One servo in the tail of a model aeroplane moves both elevators, and this part carries its push and pull from a central clamp block to the horn on one side; with two per aircraft, 6,000 are needed a year. Taking the aircraft's centre plane and nose as datum, the block clamps a 1.5 mm wire 5 mm off centre, between 815 and 823 mm aft. Nothing guides the block: it rides on a 1.5 mm pushrod that turns in the servo's arm at 772 aft. At about 905 aft the wire leaves the fuselage through a slot in the foam wall, with 2 mm free above it and 2.5 mm below. At the horn, a swivelling stopper for the same wire sits 45.7 mm off centre at 1010 aft, at the same height. Both ends must run straight fore and aft, and the travel is about 5.5 mm each way. The servo can stall with 16 N, shared between the two sides.

Pushing is the hard case, since a long thin wire buckles before it yields. The block is free to move up and down, so the length that counts is the 238 mm from servo arm to stopper; taken as straight and pinned at both ends, 1.5 mm steel wire buckles at about 8.2 N, against the 8 N that each side carries. That leaves no real margin, and the sideways step uses up some of it too. A stalled servo can therefore bow the wire up or down until the slot's edge stops it, after 2 to 2.5 mm. Held there, even a single 1.5 mm wire over the 133 mm from servo arm to slot takes about 26 N, more than the whole 16 N, so the size stands; a stalled servo is to be tested. A 1.2 mm wire would buckle at about 3.4 N. Spring-hard 301 stainless keeps its shape after a knock and does not rust.

The wire steps 40.7 mm sideways over 149 mm of length, a slant of about 15°. Two bends do it, and the ends stay parallel: 23 mm for the block and 32 mm for the stopper. Both ends run past their clamps, by 2 mm at the block and about 4 mm at the stopper, so that the elevators can be levelled when the screws are set.

All bends lie in one plane. Turned over, the same rod serves the other side, so one bending program covers all 6,000.

CAD program (build123d, mm):

```python
"""Elevator rod."""

from functools import cache
from build123d import *

TAIL_JOINT, TAIL_RIB_W = 51.5, 10.5
DRIVER_GAP = 0.3
HORN_T = 2
WIRE_D = 1.5
WIRE_R = 2.5
STOPPER_HOLE = 2.2
STOPPER_PLAY = 0.2
ROD_PITCH = 5
ELEVATOR_ROD_Y = (813, 836, 985, 1017)
DRIVER_X = TAIL_JOINT - TAIL_RIB_W + DRIVER_GAP
ROD_X = DRIVER_X + HORN_T + STOPPER_PLAY + STOPPER_HOLE


def bent_wire(corners):
    with BuildPart() as wire:
        with BuildLine() as path:
            FilletPolyline(*corners, radius=WIRE_R)
        with BuildSketch(Plane(corners[0], z_dir=Vector(corners[1]) - Vector(corners[0]))):
            Circle(WIRE_D / 2)
        sweep(path=path.wires()[0])
    return wire.part


ELEVATOR_ROD = [(x, y, 0) for x, y in zip((ROD_PITCH, ROD_PITCH, ROD_X, ROD_X), ELEVATOR_ROD_Y)]


@cache
def make_elevator_rod():
    """From the joiner on the servo's pushrod to one horn; turned over, it serves the other."""
    return bent_wire(ELEVATOR_ROD)


result = make_elevator_rod()
```
